- Closes the top and the bottom of a cabinet door and keeps its corners square; one part for both ends, 2,000 a year.
- Datum: the door's middle line and its foremost face.
- It covers the ends of a perforated sheet that curves back from the face at 1,830 mm radius, to 234 each side; of stiles that rise from 16.6 deep at 237 to the face at 252; and of the door's edges at 298, 31 deep, whose returns fold in along the back to 286.
- Behind the stiles lie flat liners, rear faces 29.5 deep, which end 5 mm short of the door's outer ends.
- At the bottom, a lug for the door's stay is welded to this part's back, 160 from the middle and 9 to 12 from the door's end. A 200 N push on the open door pulls it with 1.1 kN along the door and 0.6 kN away from its back.
- Indoors.

The outline is given by what lies under it, so I cut it to the door's plan: the long arc, the two bevels and the square back. It is symmetrical, and turned over it fits the other end.

A flat plate would close the door but not hold its corners. I fold one flange along the back, 18 deep and 564 long. It laps each liner by 13 mm, enough for welds, and ties the two stiles into a frame. At the bottom the same flange takes the stay's lug and carries its pull into both stiles.

That pull is why I choose S235 at 2 mm. Small reliefs at the flange's ends let it bend without tearing the plate beside it. The corners at the door's edges are rounded by 3.5 to follow the folded stiles. With a curved outline and 2,000 a year, laser cutting and one bend need no special tool.

CAD program (FreeCAD, mm):

```python
"""Door cap. Closes the door's top and, turned over, its bottom; its outer face is z = 0. Its flange laps both liners, so the door's corners are stiff."""

import math
import FreeCAD as App
import Part
from FreeCAD import Vector

SKIN_R = 2  # inside radius of the stiles' folds at the door's edges
DOOR_HALF = 298
STILE_T = 1.5
CAP_T = 2
DOOR_D = 31
CAP_FLANGE = 18
CAP_FLANGE_HALF = 282
CAP_BACK = DOOR_D - STILE_T + CAP_T
BEVEL_FOOT = 237
BEVEL_CREST = 252
BEVEL_R = 8
MESH_HALF, CROWN_R = 234, 1830


def crown(x):
    """The point of the door's crown at x."""
    return Vector(x, CROWN_R - math.sqrt(CROWN_R**2 - x**2), 0)


def upright(shape, x):
    """The plate's upright edges at x and -x."""
    return [e for e in shape.Edges
            if abs(e.CenterOfMass.z + CAP_T / 2) < 0.1 and abs(abs(e.CenterOfMass.x) - x) < 0.1]


bend = CAP_BACK - 2 * CAP_T

front = Part.Arc(crown(-MESH_HALF), crown(0), crown(MESH_HALF)).toShape()
side = [crown(MESH_HALF), crown(BEVEL_FOOT), Vector(BEVEL_CREST, 0, 0), Vector(DOOR_HALF, 0, 0), Vector(DOOR_HALF, DOOR_D, 0)]
outline = Part.makePolygon(side + [Vector(-p.x, p.y, 0) for p in reversed(side)])
plate = Part.Face(Part.Wire([front] + outline.Edges)).extrude(Vector(0, 0, -CAP_T))
plate = plate.makeFillet(BEVEL_R + STILE_T, upright(plate, BEVEL_CREST))
plate = plate.makeFillet(SKIN_R + STILE_T, upright(plate, DOOR_HALF))
plate = plate.cut(Part.makeBox(2 * (CAP_FLANGE_HALF + 2), DOOR_D - (bend - CAP_T), CAP_T,
                               Vector(-CAP_FLANGE_HALF - 2, bend - CAP_T, -CAP_T)))  # bend reliefs


def at(y, z):
    """A point of the flange's section, at its left end."""
    return Vector(-CAP_FLANGE_HALF, y, z)


# The fold has inside radius CAP_T, about (bend, -2 * CAP_T)
mid = math.sqrt(0.5)
outer = Part.Arc(at(CAP_BACK, -2 * CAP_T),
                 at(bend + 2 * CAP_T * mid, -2 * CAP_T + 2 * CAP_T * mid),
                 at(bend, 0)).toShape()
inner = Part.Arc(at(bend, -CAP_T),
                 at(bend + CAP_T * mid, -2 * CAP_T + CAP_T * mid),
                 at(CAP_BACK - CAP_T, -2 * CAP_T)).toShape()
lip = Part.makePolygon([at(bend, 0), at(bend - CAP_T, 0), at(bend - CAP_T, -CAP_T), at(bend, -CAP_T)])
leg = Part.makePolygon([at(CAP_BACK - CAP_T, -2 * CAP_T), at(CAP_BACK - CAP_T, -CAP_FLANGE),
                        at(CAP_BACK, -CAP_FLANGE), at(CAP_BACK, -2 * CAP_T)])
section = Part.Face(Part.Wire([outer] + lip.Edges + [inner] + leg.Edges))
flange = section.extrude(Vector(2 * CAP_FLANGE_HALF, 0, 0))

result = plate.fuse(flange).removeSplitter()
Part.show(result)
```
